Between two joints of a robotic thumb, a bare metal waist needs a soft cover for gripping, sometimes on oily parts. Coordinates start at the thumb's base joint: x to the tip, y to the gripping side. The waist is 13 mm wide with 1.5 mm chamfers. Its gripping side falls from y 4.1 at x 63 to −1.8 at x 86; its back lies at −15.4 up to x 71 and rises to −11.8 at x 86. Behind it stand metal cheeks 17.4 mm wide, whose edge winds between x 61 and 65. A joint pin with a 4.4 mm head sits at (78.6, −3.8). A link 2.3 mm thick rises through the gripping side up to x 67 as the thumb curls. A sunk screw at (66.6, −11.2) and a pin end at (72.8, −1.1) should be hidden. A spring's leg of 0.6 mm wire leans on that pin and stands 0.6 mm out of the gripping side at x 73. Yearly need: 600.

A closed band suits a waist that can be reached from the tip: the waist tapers that way, so the band slides on and tightens against the cheeks. It is NBR, pressed round a mandrel shaped like the waist, and bonded in place.

The flanks are up to 2.6 mm thick, which makes the band 18.2 mm wide at most. That is 0.4 mm proud of the metal cheeks on each side, so an object meets rubber first. The gripping side has about 1.7 mm.

The rear edge follows the winding edge of the cheeks, so no wide gap collects dirt. The front edge is hollowed back beside the joint pin. Its head stays free and the pin can be drawn with the band in place, while the screw and the pin end remain covered.

A slot 3.2 mm wide, open to the rear, lets the link rise with about 0.45 mm on each side.

The spring's leg gets no such room. At 7.4 mm long, its end would dig 0.6 mm into the band, where the rubber is only 1.5 mm thick, and a pocket would leave at most 0.9 mm over the end of the wire. So the spring's designer is asked to shorten that leg from 7.4 to 6.2 mm, in the thumb only, as the fingers' springs need their full length. It then ends 0.3 mm below the waist's surface and still reaches 1.4 mm past the middle of its pin. The band is drawn for this shorter leg.

CAD program (FreeCAD, mm):

```python
"""Thumb middle pad."""

import math
import FreeCAD as App
import Part
from FreeCAD import Vector

SLOT = 2.5
WAIST = 6.5
WAIST_BREAK = 1.5
BAND = [
    (60.5, -16, 5.4, -8.9, 8.9, 4, 0), (63.5, -16.7, 5.7, -9.1, 9.1, 4, 0), (69.5, -17.1, 4.2, -8.9, 8.9, 4, 0),
    (73, -16.7, 3.1, -8.5, 8.5, 4, 0), (78, -15, 1.7, -7.8, 7.8, 4, 0),
]
BAND_REAR = [(65, 8, 0), (61.2, 3, 3), (62.9, -4.5, 10), (61.8, -10.5, 8), (65, -15.8, 6), (70, -19, 0)]
BAND_FRONT = [(78, -19, 0), (75.7, -14, 3), (76.6, -9.8, 5), (73.6, -3.6, 5), (77, 5.5, 0)]
WAIST_OUTLINE = [(55, -15.4, 0), (71, -15.4, 12), (86, -11.8, 0), (86, -1.8, 0), (63, 4.1, 8), (55, 4.1, 0)]


def closed(bends):
    """A face from bends, each a point or the three points of an arc, with straight lines between them."""
    edges = []
    for bend, following in zip(bends, bends[1:] + bends[:1]):
        if len(bend) == 3:
            edges.append(Part.Arc(*bend).toShape())
        if following[0].distanceToPoint(bend[-1]) > 1e-6:
            edges.append(Part.LineSegment(bend[-1], following[0]).toShape())
    return Part.Face(Part.Wire(edges))


def outline(corners):
    """A polygon with a radius at each corner."""
    points, bends = [Vector(x, y, 0) for x, y, _ in corners], []
    for before, p, after, (_, _, r) in zip(points[-1:] + points, points, points[1:] + points[:1], corners):
        if not r:
            bends.append([p])
            continue
        u, v = (before - p).normalize(), (after - p).normalize()
        half = u.getAngle(v) / 2
        reach = r / math.tan(half)
        middle = p + (u + v).normalize() * (r / math.sin(half) - r)
        bends.append([p + u * reach, middle, p + v * reach])
    return closed(bends)


def prism(face, half):
    """The face in XY, extruded by half each way."""
    return face.translated(Vector(0, 0, -half)).extrude(Vector(0, 0, 2 * half))


def spline(points, start, end):
    """A cubic spline through points at parameters 0, 1, 2..., with the given end derivatives."""
    last = len(points) - 1
    inner = list(points)
    # the poles follow from a diagonally dominant system, which settles quickly
    for _ in range(40):
        inner[0] = points[0] * 1.5 + start * 0.5 - inner[1] * 0.5
        for k in range(1, last):
            inner[k] = points[k] * 1.5 - (inner[k - 1] + inner[k + 1]) * 0.25
        inner[last] = points[last] * 1.5 - end * 0.5 - inner[last - 1] * 0.5
    poles = [points[0], points[0] + start / 3, *inner[1:last], points[last] - end / 3, points[last]]
    curve = Part.BSplineCurve()
    curve.buildFromPolesMultsKnots(poles, [4] + [1] * (last - 1) + [4], [float(k) for k in range(last + 1)], False, 3)
    return curve.toShape()


def section(x, y0, y1, z0, z1, n, mid):
    """The outline across X at x: y0 to y1 wide at height mid, z0 to z1 high.

    n is the fullness: 2 an ellipse, 6 nearly square.
    """
    y, half, power, edges = (y0 + y1) / 2, (y1 - y0) / 2, 2 / n, []
    for high in (z1 - mid, z0 - mid):
        fine = []
        for k in range(401):
            t = k * math.pi / 400
            rise = abs(math.sin(t)) ** power if 0 < k < 400 else 0
            fine.append(Vector(x, y + half * math.copysign(abs(math.cos(t)) ** power, math.cos(t)), mid + high * rise))
        run = [0.0]
        for a, b in zip(fine, fine[1:]):
            run.append(run[-1] + a.distanceToPoint(b))
        step = run[-1] / 12
        points = [fine[0]]
        for k in range(1, 12):
            s = k * step
            i = max(j for j, length in enumerate(run) if length <= s)
            points.append(fine[i] + (fine[i + 1] - fine[i]) * ((s - run[i]) / (run[i + 1] - run[i])))
        points.append(fine[-1])
        way = Vector(0, 0, math.copysign(step, high))
        edges.append(spline(points, way, way * -1))
    return Part.Wire(edges)


def even(rows, count):
    """Rows at even steps, on curves that pass through the given ones and never overshoot them."""
    steps = [math.hypot(b[0] - a[0], max(abs(v - u) for u, v in zip(a[1:5], b[1:5]))) for a, b in zip(rows, rows[1:])]
    rates = [[(v - u) / h for u, v in zip(a, b)] for a, b, h in zip(rows, rows[1:], steps)]
    slopes = [rates[0], *([2 * p * q / (p + q) if p * q > 0 else 0 for p, q in zip(a, b)] for a, b in zip(rates, rates[1:])), rates[-1]]
    out = []
    for i in range(count):
        s, k = i * sum(steps) / (count - 1), 0
        while k < len(steps) - 1 and s > steps[k]:
            s, k = s - steps[k], k + 1
        t, h = s / steps[k], steps[k]
        ends = zip(rows[k], rows[k + 1], slopes[k], slopes[k + 1])
        out.append([(1 + 2 * t) * (1 - t) ** 2 * a + t * (1 - t) ** 2 * h * p + t * t * (3 - 2 * t) * b + t * t * (t - 1) * h * q for a, b, p, q in ends])
    return out


def skin(rows, count=20):
    """A smooth solid through rows."""
    return Part.makeLoft([section(*r) for r in even(rows, count)], True, False, False, 8)


def broken_prism(corners, half, size):
    solid = prism(outline(corners), half)
    rims = [e for e in solid.Edges if abs(abs(e.CenterOfMass.z) - half) < 1e-6]
    return solid.makeChamfer(size, rims)


waist = broken_prism(WAIST_OUTLINE, WAIST, WAIST_BREAK)

band_outside = skin(BAND, count=9).common(prism(outline(BAND_REAR + BAND_FRONT), 12))

# the short link rises through this gap as the thumb curls
gap = Part.makeBox(12, 8, SLOT + 0.7, Vector(61 - 6, 5 - 4, -(SLOT + 0.7) / 2))
band_inside = waist.fuse(gap)

result = band_outside.cut(band_inside)
Part.show(result)
```
